This plate rides up and down 12 mm on a plotter's head and carries the pen. With the small rail carriage's centre as datum (right, up), the carriage behind it has M2 threads at (±6, ±4). In front sits a pen seat 19 mm wide, from 26 mm below to 18.5 mm above, flat against the plate, with M3 screws at (0, 12.3) and (0, -16). Behind, a lifting shoe is located by a 2.2 mm peg at (21, -7) and screwed with M3 at (21, 7), and a 3 mm spring pin is pressed in at (-21, 7). With the pen down, a 2.5 mm hexagon key must reach bolts behind the plate at (-14, 18.5) and (7.5, 26). An accessory bracket may use M3 at (14, 18.5) and (-12, -4.5). The pen weighs 50 g; light weight matters. 300 a year.

The pen seat covers the carriage screws, so their heads must lie flush. Four countersinks for M2 settle that, and 3 mm sheet is thick enough for them. It also gives six turns of M3 thread, so seat, shoe and accessory screws go straight into the plate without nuts. The material is 5052-H32, light and easily laser-cut.

At 51 × 45 mm the plate just reaches round the shoe and the spring pin. Its top stops 24 mm above the datum, below the upper bolt, so a key passes over it. A 3.2 mm hole lets the key through to the other bolt.

The spring pin's hole is reamed to 2.98 mm for a press fit. A 2.5 mm hole locates the shoe, and three more of that size and two 6.2 mm eyes are cut with it. Laser cutting comes first, then tapping and countersinking, then black anodising, and last reaming: a 10 µm film would narrow a finished hole by about 0.01 mm, half the pin's interference.

CAD program (build123d, mm):

```python
"""Slide plate, seen from the front: x runs to the right from the carriage's middle, y is the height above the table with the pen down, and z runs forward from the rear face. The brief's datum, the carriage's centre, lies at (0, 88)."""

from build123d import *

SHEET = 3.04
CLEAR = {2: 2.4, 3: 3.4, 4: 4.5, 5: 5.5}  # clearance holes by thread
SINK_D = {2: 4.5}  # countersinks for ISO 10642 heads
SIDES = (-1, 1)  # left, right
LIFT_GUIDE = dict(w=7, h=4.8, waist=5.8, pitch=15, hole=2.4, head=4.2, sink=2.3, top=8, gap=1.5, wide=17, long=22.5, steel=13.5, along=8, across=12, m=2, deep=2.5)
PINHOLE_D = 2.5
PLATE_R = 3.5
HEAD_BOLTS = [(7.5, 114), (-14, 106.5)]  # the first one's head is also the slide's upper stop; a key reaches the second through the slide plate
LIFT_BLOCK_Z = 88
SMALL_D = 3.2
SLIDE_W, SLIDE_LOW, SLIDE_HIGH = 51, 67, 112
SLIDE_BLOCK_HOLES = [(i * LIFT_GUIDE["across"] / 2, LIFT_BLOCK_Z + k * LIFT_GUIDE["along"] / 2) for i in SIDES for k in SIDES]
SLIDE_EYES, SLIDE_EYE_D = [(k * 15.5, 90.5) for k in SIDES], 6.2
SPRING_PIN, SHOE_SCREW = [(k * 21, 95) for k in SIDES]
SHOE_PEG = (21, 81)
SLIDE_PINHOLES = [(-21, 81), SHOE_PEG, (-15, 76), (21, 76)]
SLIDE_SCREWS = [(14, 106.5), (-12, 83.5)]  # for an accessory bracket
PIN_HOLE = 2.98
SEAT_SCREWS = [(0, 100.3), (0, 72)]


def outline(x0, x1, y0, y1, radius):
    """A rounded rectangle by its four edges."""
    with BuildSketch() as plate:
        with Locations(((x0 + x1) / 2, (y0 + y1) / 2)):
            RectangleRounded(x1 - x0, y1 - y0, radius)
    return plate.sketch


def circles(d, places):
    with BuildSketch() as holes:
        with Locations(*places):
            Circle(d / 2)
    return holes.sketch


with BuildPart() as plate:
    with BuildSketch():
        add(outline(-SLIDE_W / 2, SLIDE_W / 2, SLIDE_LOW, SLIDE_HIGH, PLATE_R))
        add(circles(SLIDE_EYE_D, SLIDE_EYES), mode=Mode.SUBTRACT)
        add(circles(PINHOLE_D, SLIDE_PINHOLES), mode=Mode.SUBTRACT)
        add(circles(SMALL_D, HEAD_BOLTS[1:]), mode=Mode.SUBTRACT)
        add(circles(3, [*SEAT_SCREWS, *SLIDE_SCREWS, SHOE_SCREW]), mode=Mode.SUBTRACT)  # tapped M3
        add(circles(PIN_HOLE, [SPRING_PIN]), mode=Mode.SUBTRACT)  # reamed 0.02 under the pin
    extrude(amount=SHEET)
    with Locations(*[(x, z, SHEET) for x, z in SLIDE_BLOCK_HOLES]):
        CounterSinkHole(CLEAR[2] / 2, SINK_D[2] / 2, counter_sink_angle=90)

result = plate.part
```
